We need the piece that ties a ball nut to the plate it drives under a milling machine's bed. The nut has a 28 mm body and a 10 mm thick flange with six M5 clearance holes on a 38 mm circle, at 0, 45, 135, 180, 225 and 315 degrees from horizontal. The screw's axis runs level, 27 mm above the driven plate's top face. That plate is 10 mm thick and open from below.

Bed members pass 55 mm above the plate, so everything must stay under them. A stalled motor can push 3.4 kN along the screw, either way. The nut must sit square to its flange, or the screw binds. Aluminium chips fall nearby. One is needed a year.

The load is 3.4 kN acting 27 mm above the foot, so the block wants to tip. I mill it from solid 6061-T6, 52 wide and 36 long, with four M5 threads in the foot on 40 x 20 mm. The far pair is 28 mm from the tipping edge: 3.4 x 27 / 28 = 3.3 kN, or about 1.6 kN a screw, which M5 carries easily.

The 28 mm bore and the flange's face are cut in one set-up, so they are square to each other. Six blind M5 threads in that face take the flange. If the thrust pulls the flange away, each carries under 0.6 kN.

The top is 20 mm above the axis, 47 above the plate, which leaves 8 mm under the bed members. Its two upper corners are cut off at 6 mm. The foot is tapped last.

The model, in OpenSCAD:

```openscad
/*
X nut housing.

The origin lies on the screw's axis, in the face that takes the nut's flange. Z runs along the screw into the block and y points up, so the foot, which stands on the plate's top face, lies at y = -27.
*/

$fn = 96;
eps = 0.01;

SIDES = [-1, 1];
SCREW_D = 5;
PITCH = 0.8;
TAP_DRILL = 4.2;
LEAD_IN = 0.5;  // chamfer at the mouth of each seat
UNDER_T = 10;
NUT_D = 28;
FLANGE_T = 10;
FLANGE_PCD = 38;
FLANGE_ANGLES = [0, 45, 135, 180, 225, 315];
HOUSING_W = 52;
HOUSING_L = 36;
HOUSING_CROWN = 20;
HOUSING_CORNER = 6;
HOUSING_ACROSS = 40;
HOUSING_ALONG = 20;
X_HOUSING_H = 27;  // centre height

FLANGE_SCREW = 20;  // screw lengths
HOUSING_SCREW = 16;
HOUSING_SINK = 5.5;


// Blind and 1.5 pitches past the screw's tip.
function thread_depth(length, grip, sink = 0) = ceil(length + sink - grip + 1.5 * PITCH);


// A thread that runs up along z from the origin, with its tap drill two pitches deeper.
module tapped(depth) {
    translate([0, 0, -eps]) {
        cylinder(h = depth + eps, d = SCREW_D);
        cylinder(h = depth + 2 * PITCH + eps, d = TAP_DRILL);
    }
}


module seat() {
    translate([0, 0, -eps]) {
        cylinder(h = HOUSING_L + 2 * eps, d = NUT_D);
        cylinder(h = LEAD_IN + eps, r1 = NUT_D / 2 + LEAD_IN + eps, r2 = NUT_D / 2);
    }
}


module housing_outline(height) {
    polygon([
        [HOUSING_W / 2, -height],
        [HOUSING_W / 2, HOUSING_CROWN - HOUSING_CORNER],
        [HOUSING_W / 2 - HOUSING_CORNER, HOUSING_CROWN],
        [-HOUSING_W / 2 + HOUSING_CORNER, HOUSING_CROWN],
        [-HOUSING_W / 2, HOUSING_CROWN - HOUSING_CORNER],
        [-HOUSING_W / 2, -height]
    ]);
}


module housing_holes(height) {
    // flange screws
    for (angle = FLANGE_ANGLES)
        rotate([0, 0, angle])
            translate([FLANGE_PCD / 2, 0, 0])
                tapped(thread_depth(FLANGE_SCREW, FLANGE_T));

    // housing screws, up into the foot
    for (s = SIDES, e = SIDES)
        translate([s * HOUSING_ACROSS / 2, -height, (HOUSING_L + e * HOUSING_ALONG) / 2])
            rotate([-90, 0, 0])
                tapped(thread_depth(HOUSING_SCREW, UNDER_T, HOUSING_SINK));

    seat();
}


difference() {
    linear_extrude(height = HOUSING_L)
        housing_outline(X_HOUSING_H);
    housing_holes(X_HOUSING_H);
}
```
